Silver caps hide the screws at the robot's hips and knees: six a robot, 300,000 a year. One design has to fit all places.

At the hip the cap sits on a flat face, 23 mm across, with a socket in its middle 9.15 to 9.2 mm wide. A washer, 8 mm across, lies in the socket with its top 2.55 mm below the face. The screw head on it is 4.9 mm wide and ends 0.4 mm below the face. At the knee there is the same socket, 3.4 mm deep and empty, inside a round recess of 20.4 mm.

The caps are pushed in by hand press as the last step, already finished in silver. They carry no load, but must stay on through 850 mm drops without cracking the socket.

With six per robot, the cap has to press in without glue or a screw, and without sorting. It is a 20 mm disc, which fits the knee's 20.4 mm recess and the hip's flat alike.

A plain peg tight enough to hold would strain the socket. This one has 24 ribs, 9.4 mm over their crests, which crush in the 9.2 mm hole and take up the tolerances. A chamfer leads it in. The peg is 2.4 mm long, because the washer lies 2.55 mm down, and its 6 mm hollow clears the 4.9 mm screw head. The hollow also keeps the ABS from sinking on the visible side.

The cap is 2.6 mm high, with a bevelled edge and a low dome inside its rim. Each cap is injection moulded in a two-part mould, then sprayed silver with the peg masked, so the paint doesn't change the fit.

CAD program (CadQuery, mm):

```python
"""Joint cap. Silver cap that hides the hip and knee screws."""

from math import atan, cos, radians, sin, tan
import cadquery as cq


def slope(angle):
    return tan(radians(angle))


def polar(radius, angle):
    return radius * cos(radians(angle)), radius * sin(radians(angle))


RIB_PRESS = 0.2
CAP_SOCKET_D = 9.2
JOINT_CAP_D = 20
JOINT_CAP_H = 2.6


def ribbed_peg(d, z0, z1):
    """A straight-knurled peg for a hole of d: the crests are crushed and take up the tolerances, so the boss doesn't crack."""
    count = 2 * round(d + 3)
    star = [polar(d / 2 + (-0.3 if k % 2 else 0.3), 180 * k / count) for k in range(2 * count)]
    knurl = cq.Workplane("XY", origin=(0, 0, z0)).polyline(star).close().extrude(z1 - z0)
    pin = cq.Workplane("XY", origin=(0, 0, z0)).circle((d + RIB_PRESS) / 2).extrude(z1 - z0)
    return pin.edges("<Z").chamfer(0.3).intersect(knurl)


rim, dish, high = JOINT_CAP_D / 2, JOINT_CAP_D / 3, JOINT_CAP_H

# the domed middle is level at the axis and drops 0.8 to the edge of the dish
half = atan(0.8 / (dish - 0.6))
dome_r = (dish - 0.6) / sin(2 * half)
dome_mid = (dome_r * sin(half), high - 0.1 - dome_r * (1 - cos(half)))

cap = (
    cq.Workplane("XZ")
    .moveTo(0, 0)
    .lineTo(rim, 0)
    .lineTo(rim - 0.1, high - 0.6)
    .lineTo(rim - 0.7, high)
    .lineTo(dish, high)
    .lineTo(dish - 0.6, high - 0.9)
    .threePointArc(dome_mid, (0, high - 0.1))
    .close()
    .revolve(360, (0, 0), (0, 1))
)

socket_r = (CAP_SOCKET_D - 3.2) / 2
socket = cq.Solid.makeCone(
    socket_r, socket_r + 3.6 * slope(2), 3.6, cq.Vector(0, 0, 0.6), cq.Vector(0, 0, -1)
)

result = cap.union(ribbed_peg(CAP_SOCKET_D, 0, -2.4)).cut(cq.Workplane(obj=socket))
```
